Above the pelvis of a display figure runs a slim white band, open at the front, that suggests the crest of the hip bones round an open waist; six a year are needed. It is held only at the back, on the rear edges of two upright plates 8 mm thick, by an M3 screw in each, 54 mm to either side of the middle. Taking those edges and the screws' height as datum, a lower band's top edge lies 26 mm below, a hoop on the moving chest comes down to 45 mm above at the rear, and cables pass inside; it carries nothing but may be brushed by hands, indoors.

The band is about 205 mm wide and its arms reach 116 mm ahead of the screws, too large for our resin vat, so it is printed in PETG, filled and painted.

At the back it is about 28 mm tall, which gives the two screws a stiff base. It tapers to some 9 mm at the sides and 7 mm at the tips, so the waist stays open to view. Its lower edge keeps at least 2 mm above the band below, and its top stays well under the chest's hoop.

The arms curve inward, so the straight cut across their tips alone would leave each with an upright inner edge of only about 31°, too sharp where hands may brush it. Both edges are therefore rounded to a radius of 1 mm.

Arms so slim and long would feel weak in a thin shell, so the wall is 4 mm. Each screw sits in a well inside a round boss that stands on the plate's edge, with 5 mm of plastic under the head. From behind only two small holes show.

The part in CadQuery (millimetres):

```python
"""Crest band. x runs forward, y to the left and z up; the plates' rear edges lie at x = -74 and the screws at z = 167."""

import math
from itertools import accumulate
import cadquery as cq

WALL = 3
SPOOL = 42
SADDLE_T = 8
SADDLE_OUT = SPOOL + SADDLE_T
RISER_T = 8
RISER_NECK_X = -74
TIP_R = 1  # rounds the upright inner edge of each tip, which the straight cut leaves sharp
CREST_ROWS = [(138, -94, 62, 105, 2.5), (165, -95, 56, 98, 2.5), (194, -90, 50, 88, 2.5)]
CREST_OUTLINE = [(-105, 160), (-70, 151, 60), (-30, 144, 100), (42, 143), (42, 150), (-35, 153, 60), (-68, 172, 60), (-105, 190)]
CLEARANCE = 3.4
COUNTERBORE = 6.5
BOSS_R = 5.2
DEEP = 90
GRIP = 5
CREST_SCREWS = [(SADDLE_OUT + RISER_T / 2, 167), (-SADDLE_OUT - RISER_T / 2, 167)]


def outline(plane, points):
    """A closed outline through the points, from a sharp corner on; a third number rounds that corner."""
    sketch = plane.moveTo(*points[0])
    for before, here, after in zip(points, points[1:], points[2:] + points[:1]):
        if len(here) == 2:
            sketch = sketch.lineTo(*here)
            continue
        p, r = cq.Vector(*here[:2]), here[2]
        a, b = (cq.Vector(*before[:2]) - p).normalized(), (cq.Vector(*after[:2]) - p).normalized()
        half = a.getAngle(b) / 2
        start, end = p + a * (r / math.tan(half)), p + b * (r / math.tan(half))
        middle = p + (a + b).normalized() * (r / math.sin(half) - r)
        sketch = sketch.lineTo(start.x, start.y).threePointArc((middle.x, middle.y), (end.x, end.y))
    return sketch.close()


def through(points, reach=200):
    """A side view, drawn out through the whole width."""
    return outline(cq.Workplane("XZ", origin=(0, reach, 0)), points).extrude(2 * reach)


def section(z, x0, x1, half, n):
    """A closed curve round z. n: 2 is an ellipse, 4 nearly square."""
    count, points = 20, []
    for k in range(count):
        t = 2 * math.pi * (k + 0.5) / count - math.pi
        r = (abs(math.cos(t)) ** n + abs(math.sin(t)) ** n) ** (-1 / n)
        points.append(cq.Vector((x0 + x1) / 2 + (x1 - x0) / 2 * r * math.cos(t), half * r * math.sin(t), z))
    return cq.Wire.assembleEdges([cq.Edge.makeSpline(points, periodic=True, parameters=list(range(count + 1)))])


def even(rows, step):
    """Rows at even steps, on curves that pass through the given ones and never overshoot them."""
    steps = [math.hypot(b[0] - a[0], max(abs(v - u) for u, v in zip(a[1:4], b[1:4]))) for a, b in zip(rows, rows[1:])]
    rates = [[(v - u) / h for u, v in zip(a, b)] for a, b, h in zip(rows, rows[1:], steps)]
    slopes = [rates[0], *([2 * p * q / (p + q) if p * q > 0 else 0 for p, q in zip(a, b)] for a, b in zip(rates, rates[1:])), rates[-1]]
    starts, count, out = [0, *accumulate(steps)], max(round(sum(steps) / step), 12), []
    for i in range(count + 1):
        s = i * starts[-1] / count
        k = max(k for k in range(len(steps)) if starts[k] <= s)
        t, h = (s - starts[k]) / steps[k], steps[k]
        out.append([(1 + 2 * t) * (1 - t) ** 2 * a + t * (1 - t) ** 2 * h * p + t * t * (3 - 2 * t) * b + t * t * (t - 1) * h * q for a, b, p, q in zip(rows[k], rows[k + 1], slopes[k], slopes[k + 1])])
    return out


def body(rows, wall=0, step=18, past=1):
    """A smooth solid along z. With wall: the room inside, which runs past the open ends."""
    if wall:
        pairs = list(zip(rows[:1] + rows, rows[1:] + rows[-1:]))
        rows = [(r[0], *(r[i] + sign * wall * math.hypot(1, (b[i] - a[i]) / (b[0] - a[0])) for i, sign in ((1, 1), (2, -1), (3, -1))), r[4]) for r, (a, b) in zip(rows, pairs)]
        first, *middle, last = rows
        rows = [(first[0] - past, *first[1:]), *middle, (last[0] + past, *last[1:])]
    return cq.Workplane(obj=cq.Solid.makeLoft([section(*r) for r in even(rows, step)]))


def pillars(x, r):
    """Cylinders on the screws' axes, from x out through the rear of the band."""
    return cq.Workplane("YZ", origin=(x, 0, 0)).pushPoints(CREST_SCREWS).circle(r).extrude(-DEEP)


room = body(CREST_ROWS, WALL + 1).cut(pillars(RISER_NECK_X, BOSS_R))
part = body(CREST_ROWS).cut(room).intersect(through(CREST_OUTLINE))

# of all edges of the two cuts, the two nearest the middle are the inner ones
part = part.edges(">X").sort(lambda rim: abs(rim.Center().y))[:2].fillet(TIP_R)

part = part.cut(pillars(RISER_NECK_X - GRIP, COUNTERBORE / 2))
part = part.cut(pillars(RISER_NECK_X, CLEARANCE / 2))

result = part
```
